- Rear half of a detachable camera case under a toy's nose. It closes the case and fixes it to the belly.
- Datum: centre of the joint with the front half; z forward, y up, x across.
- The front half is half-round about x: radius 7.8 mm to x ±10.5, then 6.3 mm to ±14.5. At x ±11.2 it has 3.6 mm spigots, 0.6 mm long, with pilots for 1.7 x 5 mm screws.
- Belly: flat at y 8.1, with a pilot for another such screw at z -21.3, and an opening of 6.2 x 3.6 mm at z -11 for the camera's lead.
- Camera module: board 12.6 mm wide at y -2, ending at z -16.95. The lead's plug, 5.5 x 3.2 mm, enters from above at z -11.
- Worst load: 2.1 N forward as the toy hits a wall, shared with a hook on the front half.
- One per toy, 50,000 a year.

Three things meet here: the module's tail, its lead and the fixing to the belly. A box 16 mm wide and 14 mm high runs out of the round body to 18.5 mm behind the joint. Its rear wall, 1.05 mm thick, stands 0.5 mm behind the board's edge. A box of 18 mm would end the module's room exactly at that edge and leave nothing for tolerance: a module 0.2 mm too long would hold the joint open, and a short one would rattle. A strip of soft self-adhesive foam, 10 x 4 mm and 1 mm thick, sits inside the rear wall at the board's height, squeezed to half. A module 0.2 mm too long or too short leaves it 0.3 or 0.7 mm, so it stays squeezed.

Each side wall has two ribs from the rear wall to z -8, one above the board and one below. Without them the board's tail would hang 1.8 mm above the floor, and each push or pull on the plug would lever at the lens. They reach in to x ±5.6, which laps the board's edges by about 0.6 mm and clears its shield can at x ±5. For the 1 mm board they are 1.2 mm apart at the rear wall; draft opens this to 1.4 mm at their front ends, where chamfers lead the board in as the case closes.

The top is flat at y 8.1 and lies against the belly. It runs on as a 1.05 mm tab to the screw at z -21.3, where a driver reaches it from below. A slot 3.6 mm wide in the top lets the plug through, so the camera comes off without opening its case.

Two screws from behind close the case. Their heads sit in wells on 1.1 mm of material, and shallow recesses take the front half's spigots. It is moulded in ABS; one slide forms the flat top with its screw hole.

CAD program (CadQuery, mm):

```python
"""Camera back."""

import math
import cadquery as cq

WALL = 1.05  # of the case
DRAFT, FINE_DRAFT = 1, 0.6  # degrees
CLEAR_D = 1.9
HEAD_ROOM_D = 3.6
BOSS_D, TOWER_D = 3.6, 5.6
SPIGOT = 0.6  # a boss enters its tower so far
SCREW_SEAT = SPIGOT + 1.1  # head below the joint face
CAMERA_TOP = 8.1
CAMERA_R, CAMERA_CAP_R, CAMERA_HALF, CAMERA_CAP_HALF = 7.8, 6.3, 10.5, 14.5
CAMERA_BOX_W, CAMERA_BOX_H, CAMERA_BOX_L = 16, 14, 18.5  # leaves 0.5 behind the module's board for squeezed foam
BOARD_Y, RIB_X, RIB_END, RIB_GAP, RIB_T, RIB_LEAD = -2, 5.6, -8, 1.2, 0.8, 0.2  # ribs above and below the board's edges
CAMERA_SCREW_X, CAMERA_TAB_SCREW, CAMERA_CABLE, CAMERA_SLOT_W, CAMERA_SLOT_L = 11.2, 21.3, 11, 3.6, 6.2


def slope(angle):
    return math.tan(math.radians(angle))


def peg(d, height, draft=DRAFT):
    """A round boss or hole from z = 0, upward or downward, that narrows as it goes (widens, with a negative draft)."""
    return cq.Solid.makeCone(
        d / 2, d / 2 - abs(height) * slope(draft), abs(height), cq.Vector(0, 0, 0), cq.Vector(0, 0, height)
    )


def camera_barrel(wall=0):
    """The camera's round body, about x."""
    r, cap, half, end = CAMERA_R - wall, CAMERA_CAP_R - wall, CAMERA_HALF - wall, CAMERA_CAP_HALF - wall
    profile = [(end, 0), (end - 0.2, cap - 0.7), (end - 0.9, cap), (half + 0.2, cap), (half, r - 0.8), (half - 1, r)]
    return (
        cq.Workplane("XY")
        .polyline([*profile, *[(-x, y) for x, y in profile[::-1]]])
        .close()
        .revolve(360, (0, 0, 0), (1, 0, 0))
    )


def camera_back_body(wall=0):
    upper_half = cq.Workplane("XY").box(40, 40, 20, centered=(True, True, False))
    depth = CAMERA_BOX_L - wall
    less = 2 * depth * slope(DRAFT)
    sag = depth * slope(FINE_DRAFT) if wall else 0  # the top is flat outside and drafted inside
    top = CAMERA_TOP - wall
    width, height = CAMERA_BOX_W - 2 * wall, CAMERA_BOX_H - 2 * wall
    end_height = height - less - sag
    box = (
        cq.Workplane("XY")
        .moveTo(0, top - height / 2)
        .rect(width, height)
        .workplane(offset=-depth)
        .moveTo(0, top - sag - end_height / 2)
        .rect(width - less, end_height)
        .loft(ruled=True)
    )
    return camera_barrel(wall).cut(upper_half).union(box)


# from the rear wall forward; its outer part lies in the side wall
rib = (
    cq.Workplane("XY")
    .rect(CAMERA_BOX_W / 2 - RIB_X, RIB_T)
    .extrude(CAMERA_BOX_L + RIB_END, taper=FINE_DRAFT)
    .faces(">Z")
    .edges()
    .chamfer(RIB_LEAD)  # leads the board in
)
ribs = (
    cq.Workplane("XY", origin=(0, BOARD_Y, -CAMERA_BOX_L))
    .rarray(CAMERA_BOX_W / 2 + RIB_X, RIB_GAP + RIB_T, 2, 2)
    .eachpoint(lambda loc: rib.val().moved(loc), True)
)

room = camera_back_body(WALL)
for x in (-CAMERA_SCREW_X, CAMERA_SCREW_X):
    room = room.cut(peg(TOWER_D, -CAMERA_R, -DRAFT).moved(cq.Location(cq.Vector(x, 0, 0))))
room = room.cut(ribs)  # hold the board's tail up and down

# tab for the screw
tip_z, tip_r = -CAMERA_TAB_SCREW, 3
root_z, root_r = -CAMERA_BOX_L + 2, 4
sine = (root_r - tip_r) / (root_z - tip_z)  # of the angle between the tab's sides and its axis
cosine = math.sqrt(1 - sine**2)
tab = (
    cq.Workplane("XZ", origin=(0, CAMERA_TOP, 0))
    .moveTo(-tip_r * cosine, tip_z - tip_r * sine)
    .threePointArc((0, tip_z - tip_r), (tip_r * cosine, tip_z - tip_r * sine))
    .lineTo(root_r * cosine, root_z - root_r * sine)
    .threePointArc((0, root_z + root_r), (-root_r * cosine, root_z - root_r * sine))
    .close()
    .moveTo(0, tip_z)
    .circle(CLEAR_D / 2)
    .extrude(WALL)
)

# slot for the lead's plug
slot = (
    cq.Workplane("XY")
    .box(CAMERA_SLOT_W, 4 * WALL, 2 * CAMERA_CABLE + CAMERA_SLOT_L)
    .translate((0, CAMERA_TOP, 0))
)

back = (
    camera_back_body()
    .union(tab)
    .cut(room)
    .cut(slot)
    .copyWorkplane(cq.Workplane("XY"))
    .pushPoints([(-CAMERA_SCREW_X, 0), (CAMERA_SCREW_X, 0)])
    .cboreHole(CLEAR_D, BOSS_D + 0.15, SPIGOT)
)
for x in (-CAMERA_SCREW_X, CAMERA_SCREW_X):
    back = back.cut(peg(HEAD_ROOM_D, -CAMERA_R, -DRAFT).moved(cq.Location(cq.Vector(x, 0, -SCREW_SEAT))))

result = back
```
